Please design the pipe that brings a press brake's working oil, 19.6 l/min and up to 230 bar, from the valve block down to a tee in front of the tank. From the tee's middle, the tube's stop in the block's fitting lies 282 mm to the rear, 35 mm to the left and 188 mm up, facing forward, and its stop in the tee 16 mm to the rear, facing the rear; both are cutting-ring sockets for 14 mm tube, and a clamp 30 mm wide holds the pipe 88 mm behind the tee. An 8 mm pipe comes forward straight above the tee at a height of 154 mm and turns down 105 mm behind it, the pressure pulses a million times, and we build 200 machines a year.

Both fittings face along the same line, so two 90 degree bends are enough: forward, down, forward again. The middle leg leans 10.5 degrees to make up the 35 mm sideways. All three legs still lie in one plane, which keeps bending and checking simple.

The tube is seamless, 14 x 2 mm. Its wall carries 23 x 14 / (2 x 2) = 80 N/mm² at full pressure, and 327 cm³/s flow through the 10 mm bore at 4.2 m/s.

The drop lies 140 mm behind the tee. With a 35 mm bend radius the last leg is straight from 105 mm on, and the clamp starts at 103 mm. A drop further forward would put the clamp on the bend. Here the pipe also passes the 8 mm pipe with about 17 mm between them.

To their corners the legs measure 142, 191 and 124 mm, and the cut length is about 427 mm.

CAD program (OpenSCAD, mm):

```openscad
// Press feed. Origin in the middle of the tube's end in the valve block's fitting, not in the tee; x points right, y to the rear, z up.

$fn = 96;
eps = 0.01;

CYL_Z = 1665;
HIGH_PORT = [57, 245];  // y, z of the cylinder's upper port, from the cylinder's axis and lower face
TANK_Z = 1710;
TANK_H = 252;
TANK_TOP_T = 8;
DECK = TANK_Z + TANK_H + TANK_TOP_T;
PREFILL_PORT = 20;
PIPE = [14, 2, 35];  // outside, wall, bend radius
ELBOW_H = 22;
PIPE_SEAT = 16;
TEE_Y = 170;
MANIFOLD_Y = 560;
MANIFOLD_DEEP = 70;
MANIFOLD_PAD_T = 20;
WORK_X = -35;
LEVEL_B = 88;
MANIFOLD_Z = DECK + MANIFOLD_PAD_T;
FEED_Y = MANIFOLD_Y - MANIFOLD_DEEP - ELBOW_H - PIPE_SEAT;
DROP_Y = 310;
TEE_Z = CYL_Z + HIGH_PORT[1] - PREFILL_PORT;

// From the manifold's front down to a tee
lead = FEED_Y - DROP_Y;
side = -WORK_X;
fall = MANIFOLD_Z + LEVEL_B - TEE_Z;
drop = norm([side, fall]);
end_y = TEE_Y + PIPE_SEAT - FEED_Y;

// Solid round bar along the run, in the XY plane: along -y, across to x = drop, along -y again.
// Both ends are lengthened by extra.
module rod(radius, extra = 0) {
    bend = PIPE[2];
    step = 360 / $fn;
    steps = $fn / 4;

    // each station: x, y, angle of the section
    stations = concat(
        [[0, extra, 0]],
        [for (k = [0:steps]) let (a = k * step)
            [bend - bend * cos(a), -lead + bend - bend * sin(a), a]],
        [for (k = [0:steps]) let (a = 90 - k * step)
            [drop - bend + bend * cos(a), -lead - bend + bend * sin(a), a]],
        [[drop, end_y - extra, 0]]
    );
    last = len(stations) - 1;

    polyhedron(
        points = [for (s = stations, i = [0:$fn - 1]) let (t = i * step)
            [s[0] - radius * cos(t) * cos(s[2]),
             s[1] - radius * cos(t) * sin(s[2]),
             radius * sin(t)]],
        faces = concat(
            [[for (i = [$fn - 1:-1:0]) i]],
            [for (k = [0:last - 1], i = [0:$fn - 1]) let (j = (i + 1) % $fn)
                [k * $fn + i, k * $fn + j, (k + 1) * $fn + j, (k + 1) * $fn + i]],
            [[for (i = [0:$fn - 1]) last * $fn + i]]
        ),
        convexity = 4
    );
}

module pipe() {
    difference() {
        rod(PIPE[0] / 2);
        rod(PIPE[0] / 2 - PIPE[1], eps);
    }
}

// The drop leans sideways from the manifold's port to the tee
rotate([0, atan2(fall, side), 0])
    pipe();
```
